A robot empties its waste tank through a sliding spout, a stainless tube of 28 mm outside diameter. An actuator lies parallel to it and pushes it out by 60 mm. We need the piece that joins the two.

Datum is the tube's axis. The actuator's rod runs at the same height, 46 mm to the side. Its eye is 19.6 mm high and should rest on the piece with 0.2 mm of play, held from above by a 10 mm shoulder screw with 8 mm of M8 thread. The force is limited to 120 N.

Three things limit the room along the tube. A fixed guide sleeve, 38 mm in diameter, ends 72 mm ahead of the screw when the spout is in, and the tube itself ends 40 mm behind the screw. The actuator's case, a 28 mm cylinder round the rod, ends 20 mm behind the screw when the spout is in. Waste water may drip on the piece. 300 a year.

Full stroke decides the outline. After 60 mm of travel only 12 mm remain between screw and guide sleeve, so the lug's root starts just 6 mm ahead of the screw and runs 34 mm behind it. About 5 mm of air are left at the sleeve, and the root stops 6 mm short of the tube's end. The rear edge slants past the actuator's case, which hangs 4 mm lower than the lug's upper face, and clears it by just over 1 mm with the spout in.

This gives a 40 mm weld along the tube, in stainless 304 like the tube, so the joint needs no coating. The load is slight: 120 N at 36 mm from the root is 4.3 N m, or about 2 MPa.

The thickness of 8 mm comes from the screw's thread. The upper face lies 10 mm below the tube's axis, half the eye plus its play, so the rod pushes level with the tube. An 11 mm radius surrounds the tapped M8 hole. The blank is laser-cut flat.

The part in CadQuery (millimetres):

```python
"""Spout lug. Welded to the side of the spout; the actuator's rod is pinned on it.
Drawn in the robot's coordinates: the tube's axis runs along y at x = 140, z = 331; the spout slides out toward -y, and z points up."""

import math
import cadquery as cq

SPOUT_X = 140
SPOUT_Z = 331
LUG = 8
EYE = 19.6
SPOUT_D = 28
SPOUT_PIN_Y = -184
SPOUT_ROD_X = 186
SPOUT_EYE_Z = SPOUT_Z - EYE / 2 - 0.2
LUG_R = 11


def tangent_point(x, y, side):
    """Where a line from (x, y) touches the lug's round end; side is 1 or -1, anticlockwise or clockwise from the corner."""
    dx, dy = x - SPOUT_ROD_X, y - SPOUT_PIN_Y
    angle = math.atan2(dy, dx) + side * math.acos(LUG_R / math.hypot(dx, dy))
    return SPOUT_ROD_X + LUG_R * math.cos(angle), SPOUT_PIN_Y + LUG_R * math.sin(angle)


near = SPOUT_X + math.sqrt((SPOUT_D / 2) ** 2 - (SPOUT_Z - SPOUT_EYE_Z) ** 2)
front = (near, SPOUT_PIN_Y - 6)
back = (near, SPOUT_PIN_Y + 34)

lug = (
    cq.Workplane("XY", origin=(0, 0, SPOUT_EYE_Z - LUG))
    .moveTo(*front)
    .lineTo(*tangent_point(*front, 1))
    .threePointArc((SPOUT_ROD_X + LUG_R, SPOUT_PIN_Y), tangent_point(*back, -1))
    .lineTo(*back)
    .close()
    .extrude(LUG)
    .faces(">Z")
    .workplane(origin=(SPOUT_ROD_X, SPOUT_PIN_Y, SPOUT_EYE_Z))
    .hole(8)
)

result = lug
```
